The base carries a rear derailleur's two links and swings on a bolt in the frame; from the bolt's axis at the frame's face (x down, y forward, z outboard), the bolt's shoulder is 11.95 mm across, with an 18 mm spring washer bearing at z 6 and the bolt's head at z 21.2. The links' 3.95 mm pins run along (1, 0, 1) through (36, -24, 40.5) and (53.3, -28.5, 23.2), in forks 14.8 mm wide that begin 6.6 mm inward of these points, and a spring of 1.3 mm wire hooks round the first pin 14.5 mm inward. An M4 screw must press at (15.1, -12.1, 4.2), 30 degrees forward of down, a cable under 150 N comes from a 6 mm ferrule above and leaves toward (47.6, -47.2, 19), and 300,000 bases a year must take mud and 100 N knocks at the links' far ends, 51 mm away.

Slanting pins, a cable bend and a screw thread in one light piece call for a moulding, in PA6-GF30. It is drawn along the bolt, with slides from front and rear. The slanting pin bores are reamed afterwards to 4 mm, and the eye to 12 mm, so each runs with 0.05 mm of clearance.

The eye is 15.2 mm long, from washer to bolt head. Ribs 3.4 mm thick behind the plate tie it to the pivot lugs without a thick lump of nylon. The lugs are 14.6 mm wide, 0.1 mm clear on each side of their forks, and a slot lets the spring's hook reach its pin.

The ferrule sits in a 6.2 mm socket. Behind it a groove of 12 mm radius turns the cable toward its exit, so it doesn't kink. The M4 screw forms its thread in two ribs, which together grip it over about 8 mm.

The part in FreeCAD (millimetres):

```python
"""Base."""

import FreeCAD as App
import Part
from FreeCAD import Vector
import math

DRAFT, EDGE_R = 1, 0.8  # of the mouldings
SHEET = 2
PLAY = 0.1  # on each side of a lug in its fork
SLIP = 0.2
SLANT = 45  # pins to the axle
SPAN = Vector(24.5, -4.5)  # outer pin to inner pin
PIN_BORE = 4
LUG_R = 5.2
FLANGE_NEAR, FLANGE_FAR = -4.6, -23.4  # outsides of the inner link
LUG_NEAR, LUG_FAR = FLANGE_NEAR - SHEET - PLAY, FLANGE_FAR + SHEET + PLAY
HOOK_FAR = -16.4
HOOK_NEAR = -12.3
PILOT_D = 3.4
BASE_PIN = Vector(36, -24, 40.5)
EYE_R, EYE_BOSS_R, EYE_BORE, EYE_BACK, PLATE_BACK, PLATE_TOP, ARM_TOP, ARM_END = 11.5, 9.5, 12, 6, 16.2, 21.2, 56, 31
PLATE_SKEW = 30  # the plate runs this far below straight back
PLATE = [(-10, -5.7), (-2.5, -19, 25), (0, -27), (16.5, -31), (16.5, -5.5, 8), (10, 5.7)]
ARM = {PLATE_BACK: [(-2, -27.3, 1), (4.5, -36.8, 5), (13, -35.5, 10), (24, -35.7, 12), (ARM_END, -34, 1), (ARM_END, -21, 1),
                    (14.5, -23, 10), (10, -21.7, 2), (7, -18.4, 1)],
       28: [(-1.8, -27.3, 1), (5, -36.4, 5), (12.5, -35.1, 10), (21, -32.8, 12), (30.7, -31.9, 1), (30.7, -21.3, 1),
            (14.5, -23.3, 10), (9.8, -22, 2), (7, -18.8, 1)],
       ARM_TOP: [(-1.1, -27.3, 1), (5.4, -35.7, 5), (12, -34.5, 10), (20.3, -30.6, 12), (30.2, -29.8, 1), (30.2, -21.8, 1),
                 (14.5, -23.8, 10), (9.5, -22.5, 2), (7, -19.5, 1)]}
KNEE_R = 12
KEEL = [(6, 2.5), (21.5, -18.3), (28.8, -25), (28.8, -30.8), (13, -32.3), (12.3, -17.6)]  # ribs that tie the eye to the lugs
KEEL_T, BRACES = 3.4, [(KEEL[1], KEEL[4]), (KEEL[3], KEEL[5])]
FLOOR_BACK, FLOOR = 12.2, [KEEL[1], (34, -25.5, 1), (34, -32.6), *KEEL[4:], (11.2, -14), (11.2, -4.5)]  # between the ribs
SHOULDER = [(-8, -1), (-6.4, -1), (-5.2, 5, 5), (2, 6.2), (2, 8), (-8, 8)]  # cut from the arm, about the socket's mouth
SOCKET_AT, SOCKET_TURN, SOCKET_TILT = Vector(3.6, -23.8, ARM_TOP - 5.5), 44, 12
SOCKET_D, SOCKET_DEPTH, SOCKET_WALL, CABLE_HOLE = 6.2, 6.5, 1.8, 2  # for the 6 mm ferrule of a 4 mm shift housing
GUIDE_DEPTH, GUIDE_R, GUIDE_ARC = 8, 12, 40  # behind the socket, a curved groove turns the cable toward GUIDE_AIM
GUIDE_AIM = Vector(47.6, -47.2, 19)
BASE_WEB = [(-5.4, -6.4), (5, -8.4, 15), (SPAN.x, SPAN.y - LUG_R), (SPAN.x, SPAN.y + LUG_R), (22.5, 4.3, 1), (12, -1.5, 10),
            (LUG_R, 0), (-LUG_R, 0)]  # between the lugs, in the parallelogram's frame
POCKET_Y, ROOM_WALL = -5.5, 2.6  # floor and wall of the spring's room
ARM_POCKET = [(11.7, 19.6, 1), (14, 19.6), (14, 15.4, 1), (41, 15.4), (41, 23.3), (11, 53.9, 0.8)]  # in (x, z)
ARM_HOLLOW = [(2, -27.6, 1), (6.3, -33.6, 2), (9.8, -33.4, 1), (9.6, -25, 1), (6.8, -22.6, 1)]
GAP_Y = -18
GAP_Z = 4.2
GAP_TIP = 7
RIB_XS, RIB_T, RIB_START, GAP_BOSS_W = (-3.95, 1.85), 4.3, -6, 8.4  # together they hold the gap screw over 8 mm
FROM_REAR = App.Placement(Vector(), App.Rotation(Vector(1, 0, 0), 90))  # for a sketch in (x, z)
ACROSS = App.Placement(Vector(), App.Rotation(Vector(1, 1, 1), 120))  # for a sketch in (y, z)
LINKAGE = App.Placement(BASE_PIN, App.Rotation(Vector(0, 1, 0), SLANT))  # in the base
SOCKET = (App.Placement(SOCKET_AT, App.Rotation(Vector(0, 0, 1), SOCKET_TURN))
          * App.Placement(Vector(), App.Rotation(Vector(1, 0, 0), SOCKET_TILT - 90)))  # in the base, z out of the socket
SKEWED = App.Placement(Vector(), App.Rotation(Vector(0, 0, 1), PLATE_SKEW))  # the hanger's frame in the base
GAP = SKEWED * App.Placement(Vector(GAP_TIP, GAP_Y, GAP_Z),
                             App.Rotation(Vector(0, 1, 0), -90))  # in the base, z from the gap screw's tip to its head
OUTER_LUG = App.Placement(Vector(0, 0, LUG_NEAR), App.Rotation())
INNER_LUG = App.Placement(Vector(SPAN.x, SPAN.y, LUG_NEAR), App.Rotation())
LUG_W = LUG_NEAR - LUG_FAR
BASE_HOLES = [(GAP * App.Placement(Vector(0, 0, 13.2), App.Rotation()), PILOT_D, 10.5), (SOCKET, SOCKET_D, SOCKET_DEPTH),
              (SOCKET, CABLE_HOLE, GUIDE_DEPTH + 1.5)]
REAM_LEAD = 1  # the drill goes so much deeper than the bore
BASE_BORES = [(LINKAGE * OUTER_LUG, PIN_BORE, LUG_W + REAM_LEAD), (LINKAGE * INNER_LUG, PIN_BORE, LUG_W + REAM_LEAD),
              (App.Placement(Vector(0, 0, PLATE_TOP), App.Rotation()), EYE_BORE, PLATE_TOP - EYE_BACK + REAM_LEAD)]


def moved(shape, placement):
    """A copy of the shape, carried along by the placement."""
    copy = shape.copy()
    copy.Placement = placement * copy.Placement
    return copy


def outline(corners, inset=0):
    """A polygon with rounded corners, its sides moved in by the inset."""
    points = [Vector(*c[:2]) for c in corners]
    pairs = list(zip(points, points[1:] + points[:1]))
    sides = [(q - p).normalize() for p, q in pairs]
    shift = math.copysign(inset, sum(p.cross(q).z for p, q in pairs))  # to the left of each side
    bends = []
    for corner, point, a, b in zip(corners, points, sides[-1:] + sides[:-1], sides):
        turn = math.atan2(a.cross(b).z, a.dot(b))
        half = abs(turn) / 2
        r = corner[2] - math.copysign(1, turn) * shift if len(corner) > 2 else 0
        p = point + Vector(0, 0, 1).cross(a + b) * (shift / (1 + a.dot(b)))
        reach = r * math.tan(half)
        bends.append((p - a * reach, p + (b - a).normalize() * (r / math.cos(half) - r), p + b * reach))
    edges = []
    for i, (start, middle, end) in enumerate(bends):
        edges.append(Part.LineSegment(bends[i - 1][2], start).toShape())
        if len(corners[i]) > 2:
            edges.append(Part.Arc(start, middle, end).toShape())
    return Part.Wire(edges)


def prism(corners, z0, z1):
    """A straight prism on this outline."""
    return Part.Face(outline(corners).translated(Vector(0, 0, z0))).extrude(Vector(0, 0, z1 - z0))


def turned(corners):
    """The round body with this half section in (r, z)."""
    points = [Vector(r, 0, z) for r, z in corners]
    return Part.Face(Part.makePolygon(points + points[:1])).revolve(Vector(0, 0, 0), Vector(0, 0, 1), 360)


def drafted(section, z0, z1, taper=DRAFT):
    """A prism that has this section at z0 and draws in toward z1; the section is a function of its inset."""
    inset = abs(z1 - z0) * math.tan(math.radians(taper))
    return Part.makeLoft([section(0).translated(Vector(0, 0, z0)),
                          section(inset).translated(Vector(0, 0, z1))], True, True)


def drafted_disc(r, z0, z1, taper=DRAFT):
    """A round boss that has this radius at z0 and draws in toward z1."""
    height = abs(z1 - z0)
    return Part.makeCone(r, r - height * math.tan(math.radians(taper)), height,
                         Vector(0, 0, z0), Vector(0, 0, z1 - z0))


def slot(a, b, width):
    a, b = Vector(*a), Vector(*b)
    along = (b - a).normalize() * (width / 2)
    side = Vector(0, 0, 1).cross(along)
    return Part.Wire([
        Part.LineSegment(a + side, b + side).toShape(),
        Part.Arc(b + side, b + along, b - side).toShape(),
        Part.LineSegment(b - side, a - side).toShape(),
        Part.Arc(a - side, a - along, a + side).toShape(),
    ])


def rod(d, z0, z1):
    return Part.makeCylinder(d / 2, z1 - z0, Vector(0, 0, z0))


def arm_pocket():
    """Room under the base's arm for the outer link's far ear, open to the front; a wall stays round the cable."""
    wall = moved(rod(CABLE_HOLE + 2 * SOCKET_WALL, -20, 0), SOCKET)
    pocket = drafted(lambda inset: outline(ARM_POCKET, inset), -EYE_R - 2.5, -BASE_PIN.y - POCKET_Y, 0.6)
    return moved(pocket, FROM_REAR).cut(wall)


def arm_hollow():
    """Cores out the arm from behind, up to the socket's wall."""
    wall = moved(rod(SOCKET_D + 2 * SOCKET_WALL, -20, 5), SOCKET)
    return drafted(lambda inset: outline(ARM_HOLLOW, inset), EYE_BACK - 1, SOCKET_AT.z - 3.5).cut(wall)


def socket_core():
    """As much of the socket as a pin from the front can core out; the drill takes the rest."""
    d = SOCKET_D - 0.4
    disc = Part.Face(Part.Wire(Part.makeCircle(d / 2)))
    pin = moved(disc, SOCKET).translated(Vector(0, 40, 0)).extrude(Vector(0, -50, 0))
    return pin.cut(moved(rod(30, -20, 0).cut(rod(d, 0.2 - SOCKET_DEPTH, 0)), SOCKET))


def cable_guide():
    """A round-bottomed groove in the arm's back, tangent to the socket and to the cable's run toward GUIDE_AIM."""
    start = SOCKET.multVec(Vector(0, 0, -GUIDE_DEPTH))
    way = (start - SOCKET_AT).normalize()
    normal = way.cross(GUIDE_AIM - start).normalize()
    inward = normal.cross(way)
    centre = start + inward * GUIDE_R
    r = CABLE_HOLE / 2
    groove = outline([(-12, -r - 0.5), (r, -r, 0.9 * r), (r, r, 0.9 * r), (-12, r + 0.5)])
    sections = []
    for k in range(6):
        angle = math.radians(k * GUIDE_ARC / 4)
        place = centre + way * (GUIDE_R * math.sin(angle)) - inward * (GUIDE_R * math.cos(angle))
        sections.append(moved(groove, App.Placement(place, App.Rotation(Vector(0, 0, 1), -2)) * ACROSS))
    return Part.makeLoft(sections, True, False, False, 8)


def spring_room():
    """Room for the return spring between the base's lugs, and a slot through each lug, open to the front."""
    x0, x1, far, near = LUG_R - 0.4, SPAN.x - LUG_R + 0.4, LUG_FAR + ROOM_WALL, LUG_NEAR - ROOM_WALL
    room = [(-8, HOOK_FAR), (x0, HOOK_FAR), (x0, far), (x1, far), (x1, HOOK_FAR), (32, HOOK_FAR),
            (32, HOOK_NEAR), (x1, HOOK_NEAR), (x1, near), (x0, near), (x0, HOOK_NEAR), (-8, HOOK_NEAR)]
    return moved(drafted(lambda inset: outline(room, inset), -6, -POCKET_Y, 0.7), FROM_REAR)


def eye_bore():
    return drafted_disc(EYE_BORE / 2 - 0.25, EYE_BACK, PLATE_TOP, 0.5)


def base_lugs():
    """The base's two pivot lugs and the web between them, in the parallelogram's frame."""
    lug = rod(2 * LUG_R, LUG_FAR, LUG_NEAR)
    web = prism(BASE_WEB, LUG_FAR, LUG_NEAR)
    return web.fuse(lug).fuse(lug.translated(SPAN)).cut(spring_room())


def base_as_moulded():
    lug = (LINKAGE * OUTER_LUG).Base
    knee = lug.x + lug.z - ARM_TOP  # where the arm's top rolls over into the lugs' near face
    rib_end = GAP_Y - GAP_BOSS_W / 2

    arm = Part.makeLoft([outline(corners).translated(Vector(0, 0, z)) for z, corners in ARM.items()], True, True)
    top = max(arm.Faces, key=lambda face: face.CenterOfMass.z)
    base = arm.makeFillet(EDGE_R, top.Edges)
    over_knee = [(-10, ARM_TOP), (knee, ARM_TOP, KNEE_R), (knee + 30, ARM_TOP - 30), (knee + 30, ARM_TOP + 10),
                 (-10, ARM_TOP + 10)]
    base = base.cut(moved(prism(over_knee, 0, 50), FROM_REAR))
    base = base.cut(moved(prism(SHOULDER, -3, 19),
                          App.Placement(SOCKET_AT, App.Rotation(Vector(0, 0, 1), SOCKET_TURN)) * FROM_REAR))
    base = base.cut(moved(Part.makeBox(16, 16, 4, Vector(-8, -8, 0)), SOCKET))  # the socket's face

    base = base.fuse(drafted(lambda inset: outline(PLATE, inset), PLATE_BACK, PLATE_TOP))
    base = base.fuse(drafted_disc(EYE_R + 0.05, PLATE_BACK, PLATE_TOP))
    # Behind the plate: the eye's boss, the floor, and twin ribs that carry the gap screw
    base = base.fuse(drafted_disc(EYE_BOSS_R, PLATE_BACK + 1, EYE_BACK))
    base = base.fuse(drafted(lambda inset: outline(FLOOR, inset), PLATE_BACK + 1, FLOOR_BACK))
    for a, b in [*zip(KEEL, KEEL[1:]), *BRACES]:
        base = base.fuse(drafted(lambda inset: slot(a, b, KEEL_T - 2 * inset), PLATE_BACK + 0.5, EYE_BACK + SLIP))
    for x in RIB_XS:
        for length, z in ((RIB_START - rib_end, EYE_BACK + SLIP), (GAP_BOSS_W, 0.5)):
            rib = [(x - RIB_T / 2, rib_end), (x + RIB_T / 2, rib_end),
                   (x + RIB_T / 2, rib_end + length), (x - RIB_T / 2, rib_end + length)]
            base = base.fuse(moved(drafted(lambda inset: outline(rib, inset), PLATE_BACK + 1, z), SKEWED))

    for core in (arm_pocket(), arm_hollow(), socket_core(), cable_guide(), eye_bore()):
        base = base.cut(core)
    return base.fuse(moved(base_lugs(), LINKAGE))


blank = base_as_moulded()
holes = BASE_HOLES + BASE_BORES

piece = blank
for mouth, d, depth in holes:
    piece = piece.cut(moved(turned([(0, 2), (d / 2, 2), (d / 2, -depth), (0, -depth - 0.3 * d)]), mouth))

result = piece.removeSplitter()
Part.show(result)
```
